- Closes the underside of an electrical cabinet on a wheeled building-site machine, against wet mortar and water thrown up by the wheels. Water that does get in must find its way out.
- Datum: the flat underside of the welded steel frame. The opening in it is 390 mm wide and 355 mm long, between side members 80 mm wide and end members 40 mm wide.
- A 40 mm square bar lies lengthwise in the middle of the opening, its underside level with the datum. It rolls ±3 degrees about its own centre line.
- Castor heads, 62 mm across, are centred 40 mm outside each long edge, 5 mm forward of the opening's rear edge. Their forks swing 18 mm under the datum.
- Carries only its own weight and splashes. 300 a year.

The rolling bar decides the shape. At 3 degrees its lower corners drop 1 mm below the frame, so a flat sheet across the opening would foul it. I make a shallow pan instead, with its flanges turned up to meet the frame.

It is 12 mm deep in 1.9 mm S235. That leaves 9 mm under the tilted bar and 6 mm above the castor forks. Outside it measures 402 × 367 mm, so each flange stands up to 6 mm outside the opening's edge, on solid frame where it can be welded. The castor heads come within 9 mm of that edge, which leaves 3 mm of air.

Laser cutting and four folds make it without tooling. The corners are left open by about 5 mm: the brake needs the relief there, and water drains through it.

The part in CadQuery (millimetres):

```python
"""Floor pan. Shuts the cabinet from below, clear of the rolling bar; its corners drain.

Origin in the middle of the pan's underside, x across the opening's width, z up; the frame's underside lies at z = 12.
"""

import cadquery as cq

SHEET = 1.9
TUBE = 40
HALF_W = 275
SIDE_RAIL_W = 80
MEMBER_L = 2 * (HALF_W - SIDE_RAIL_W)
CABINET_L = 435
FLOOR_DEEP, FLOOR_LAP = 12, 6


def folded(plane, span, deep, t, r):
    """The section of a bent sheet: a channel span wide and deep high, t thick, with inside radius r."""
    x = span / 2
    bend = r + t
    return (
        cq.Workplane(plane)
        .moveTo(-x, deep)
        .lineTo(-x, bend)
        .tangentArcPoint((-x + bend, 0), relative=False)
        .lineTo(x - bend, 0)
        .tangentArcPoint((x, bend), relative=False)
        .lineTo(x, deep)
        .lineTo(x - t, deep)
        .lineTo(x - t, bend)
        .tangentArcPoint((x - bend, t), relative=False)
        .lineTo(-x + bend, t)
        .tangentArcPoint((-x + t, bend), relative=False)
        .lineTo(-x + t, deep)
        .close()
    )


length = MEMBER_L + 2 * FLOOR_LAP
width = CABINET_L - 2 * TUBE + 2 * FLOOR_LAP
deep = FLOOR_DEEP
t = SHEET

gap = 2 * t + 1
part = folded("XZ", length, deep, t, t).extrude(width / 2 - gap, both=True)
part = part.union(folded("YZ", width, deep, t, t).extrude(length / 2 - gap, both=True))

result = part
```
